A guide robot's head nods ±27° and tilts ±25° on a small cross joint. Please design the upper half of that joint, which carries the head.

Take the joint's centre as datum, with x to the side, y to the rear and z up. The cross is 14 mm square and 8 mm high. Its bore along y runs on two 4 × 8 mm dowels, which your part must hold. The neck post grips the cross from the sides: its cheeks span x = 7.1 to 11 on each side, are 10 mm deep in y, and end at z = 5. The head's base plate lies with its underside at z = 16 and has 3.4 mm holes at y = ±3.5 for M3 screws that reach 4 mm below it.

The head weighs about 1 kg. Two cylinders behind the joint can pull down with 240 N together. Quantity: 100 a year, indoors.

Two cheeks hold the dowels in line, and a web above them takes the head's base, so the part is a small inverted U. I mill it from aluminium 6061-T6. A bent strip would not keep the two pin seats true to each other.

The cheeks stand 14.2 mm apart, which leaves 0.1 mm on each side of the cross, and are 3.9 mm thick. The dowels press into seats reamed to 3.98 mm from outside. At a seat, (10 − 4) × 3.9 = 23 mm² carries 120 N, about 5 MPa. The cross loads each dowel about 4 mm inside the cheek's middle, which also bends the cheek: 120 × 4 / (6 × 3.9² / 6) = 32 MPa. Together that is about 37 MPa, and 6061-T6 yields at about 275 MPa.

The fork is only 10 mm wide in x, so it passes between the neck post's cheeks. The web's underside is at z = 11. With the head at full nod and full tilt together, the post's top still clears it by about 1 mm. The web is 5 mm thick, enough for the two M3 threads at their 4 mm reach.

The model, in build123d:

```python
"""Head fork."""

import math
from build123d import *

X, Y, Z = Vector(1, 0, 0), Vector(0, 1, 0), Vector(0, 0, 1)
FLOW = -1  # marks a point of an outline that the line flows through; any other third number is a corner's radius
LEAD_IN = 0.3  # chamfer on seats
PRESS = 0.02
NECK_Z = 1545
HEAD_BASE_Z = 1561
NECK_CROSS = 7
NECK_CHEEK = 11
NECK_PIN = 4


def sin(degrees):
    return math.sin(math.radians(degrees))


def cos(degrees):
    return math.cos(math.radians(degrees))


def symmetric(half):
    """A whole outline from its +u half."""
    return [*half, *((-u, *rest) for u, *rest in reversed(half) if u)]


def shifted(points, gap, closed=True):
    """The points moved sideways by gap, to the right of their run."""
    out, count = [], len(points)
    for k, p in enumerate(points):
        pairs = [(points[k - 1], p), (p, points[(k + 1) % count])][(not closed and k == 0):(1 if not closed and k == count - 1 else 2)]
        normals = [Vector(b[1] - a[1], a[0] - b[0]).normalized() for a, b in pairs]
        way = (normals[0] + normals[-1]).normalized()
        way *= gap / max(way.dot(normals[0]), 0.3)
        out.append((p[0] + way.X, p[1] + way.Y, *p[2:]))
    return out


def figure(points, grow=0):
    """A face from corners (u, v), rounded corners (u, v, radius) and points that it flows through (u, v, FLOW)."""
    points = list(points)
    if sum(a[0] * b[1] - a[1] * b[0] for a, b in zip(points, points[1:] + points[:1])) < 0:
        points.reverse()
    if grow:
        points = shifted(points, grow)
    corners = [k for k, p in enumerate(points) if p[2:] != (FLOW,)]
    if not corners:
        return Face(Wire([Edge.make_spline([Vector(p[:2]) for p in points], periodic=True)]))
    points = points[corners[0]:] + points[:corners[0]]
    edges, run, first = [], [], None
    for k, p in enumerate(points):
        here = enter = leave = Vector(p[:2])
        if p[2:] == (FLOW,):
            run.append(here)
            continue
        if p[2:] and p[2]:
            back, on = ((Vector(q[:2]) - here).normalized() for q in (points[k - 1], points[(k + 1) % len(points)]))
            half = back.get_angle(on) / 2
            enter, leave = (here + way * p[2] * cos(half) / sin(half) for way in (back, on))
            edges.append(Edge.make_three_point_arc(enter, here + (back + on).normalized() * p[2] * (1 / sin(half) - 1), leave))
        if run:
            edges += joining([*run, enter])
        run, first = [leave], enter if first is None else first
    return Face(Wire(edges + joining([*run, first])))


def joining(run):
    if len(run) > 2:
        return [Edge.make_spline(run)]
    return [Edge.make_line(*run)] if (run[1] - run[0]).length > 1e-5 else []


def disc(centre, diameter):
    return Face(Wire.make_circle(diameter / 2, Plane((*centre, 0))))


def across(axis, level):
    """The sketch plane square to an axis: (y, z) on x, (x, z) on y, (x, y) on z."""
    return {"x": Plane.YZ.offset(level), "y": Plane.XZ.offset(-level), "z": Plane.XY.offset(level)}[axis]


def pad(faces, axis, start, end, mode=Mode.ADD):
    """Extrudes sketches along an axis between two levels."""
    faces = faces if isinstance(faces, list) else [faces]
    return extrude([across(axis, min(start, end)) * face for face in faces], abs(end - start), dir={"x": X, "y": Y, "z": Z}[axis], mode=mode)


def pocket(faces, axis, start, end):
    pad(faces, axis, start, end, Mode.SUBTRACT)


def holes(centres, diameter, axis, start, end):
    pocket([disc(c, diameter) for c in centres], axis, start, end)


def seat_bore(centre, diameter, axis, mouth, end):
    """A reamed seat with a lead-in at its mouth."""
    holes([centre], diameter, axis, mouth, end)
    inward, r = {"x": X, "y": Y, "z": Z}[axis] * math.copysign(1, end - mouth), diameter / 2 + LEAD_IN
    add(Solid.make_cone(r, r - 1, 1, Plane(across(axis, mouth).from_local_coords(centre), z_dir=inward)), mode=Mode.SUBTRACT)


top, gap = HEAD_BASE_Z - NECK_Z, NECK_CROSS + 0.1
with BuildPart() as fork:
    pad(figure(symmetric([(NECK_CHEEK, top), (NECK_CHEEK, -5), (gap, -5), (gap, top - 5, 3.2)])), "x", -5, 5)
    for s in (-1, 1):
        seat_bore((0, 0), NECK_PIN - PRESS, "y", s * NECK_CHEEK, 0)
    holes([(0, -3.5), (0, 3.5)], 3, "z", top - 6, top)

result = fork.part
```
